A hood is needed for the moving table of a linear axis, to keep dust off the rollers and sealing band inside; 600 a year, in rental machines that get knocked. Heights are from the body's underside, lengths from the table's middle. The table is 164 × 118 with its top at 78.2; two load pads, 130 long and from 50 to 59 out, rise to 80 and must stay proud. The band crests at 74.3. Body covers pass below at 60.5, and band clamps up to 62.6. The flanks have M3 threads at ±20, 67 high. On one flank three grease nipples, 7 across flats, stand at −10, 10 and 28, 67.3 high, and must stay reachable. Four loose axles, 117.6 long, lie across the table and may not creep out. Each end needs 3.5 mm inside for a felt wiper and its tape.

Knocks and 600 a year speak for folded steel: no tool to pay for, and a dent rather than a crack. I use 0.8 mm DC01, laser cut as a cross, folded into a tray 174 × 120 × 16 and powder coated.

Its skin lies on the table at 78.2 and ends at 79, so the pads stand 1 mm proud through two windows with 0.3 mm of play. The windows run out through the side bends, because the pads reach right to the table's flank. The walls stop at 63, clear of body and clamps.

Inside it is 118.4 wide. That leaves the axles 0.8 mm of end play, so the hood itself keeps them in and they need no clips. Two M3 screws on each side hold it. Three notches 9 wide, open at the lower edge, let it lift off over the nipples and let a grease gun in.

The model, in FreeCAD:

```python
"""Table cover. A folded tray that lies on its top. The windows for the load pads run through its side bends."""

import FreeCAD as App
import Part
from FreeCAD import Vector

BODY_W = 120
SIDE = BODY_W / 2
GUIDE_X = 33
GUIDE_INLET_X = -23
HOOD_L, HOOD_Z, HOOD_TOP, HOOD_T, WINDOW_PLAY = 174, 63, 79, 0.8, 0.3
HOOD_SCREW_X, HOOD_SCREW_Z = 20, 67
PAD_L = 130
PAD_Y = 50
TABLE_Z = 62.5
BRIDGE_TOP = 72
NIPPLE_Z = (TABLE_Z + BRIDGE_TOP) / 2
NIPPLE_NOTCH = 9
SHEET_R = 0.8
SHEET_GAP = 0.4
SHEET_RELIEF = 1
CLEAR = {3: 3.4, 4: 4.5, 5: 5.5, 6: 6.6}
NUT_FEED_X = 28
GALLERIES = [s * (GUIDE_X + GUIDE_INLET_X) for s in (-1, 1)]
FOOT_FEEDS = GALLERIES + [NUT_FEED_X]


def slab(length, width, z0, z1, at=(0, 0)):
    return Part.makeBox(length, width, z1 - z0, Vector(at[0] - length / 2, at[1] - width / 2, z0))


def rounded_slab(length, width, z0, z1, r):
    """A slab with its two lower edges along x rounded."""
    block = slab(length, width, z0, z1)
    edges = [e for e in block.Edges
             if abs(e.CenterOfMass.z - z0) < 1e-4 and abs(e.CenterOfMass.x) < 1e-4]
    return block.makeFillet(r, edges)


def bent_sheet(length, width, deep, t, r):
    """A sheet of thickness t along x, with both sides bent up with inside radius r."""
    outside = rounded_slab(length, width, 0, deep, r + t)
    inside = rounded_slab(length + 2, width - 2 * t, t, deep + 1, r)
    return outside.cut(inside)


def tray(length, width, end_deep, side_deep, t):
    """A folded sheet tray that lies open side up."""
    bend = t + SHEET_R
    folded = []
    for turn, across, along, deep in ((0, width, length, side_deep), (90, length, width, end_deep)):
        walls = [bent_sheet(along - 2 * bend, across, deep, t, SHEET_R)]
        for s in (-1, 1):  # corner seams and reliefs
            walls.append(slab(along - 2 * (t + SHEET_GAP), t, bend + SHEET_RELIEF, deep, (0, s * (across - t) / 2)))
        folded += [w.rotated(Vector(0, 0, 0), Vector(0, 0, 1), turn) for w in walls]
    return folded[0].fuse(folded[1:]).removeSplitter()


deep = HOOD_TOP - HOOD_Z
cover = tray(HOOD_L, BODY_W, deep, deep, HOOD_T)

for s in (-1, 1):
    cover = cover.cut(slab(PAD_L + 2 * WINDOW_PLAY, 2 * (SIDE - PAD_Y + WINDOW_PLAY), -1, HOOD_T + SHEET_R, (0, s * SIDE)))

for s in (-1, 1):
    start = Vector(s * HOOD_SCREW_X, -SIDE - 1, HOOD_TOP - HOOD_SCREW_Z)
    cover = cover.cut(Part.makeCylinder(CLEAR[3] / 2, BODY_W + 2, start, Vector(0, 1, 0)))

for x in FOOT_FEEDS:  # notches for the grease nipples
    z = deep - (NIPPLE_Z - HOOD_Z)
    start = Vector(x, -SIDE - HOOD_T, z)
    notch = Part.makeCylinder(NIPPLE_NOTCH / 2, 3 * HOOD_T, start, Vector(0, 1, 0))
    notch = notch.fuse(slab(NIPPLE_NOTCH, 3 * HOOD_T, z, deep + 1, (x, -SIDE + HOOD_T / 2)))
    cover = cover.cut(notch)

result = cover.removeSplitter()
Part.show(result)
```
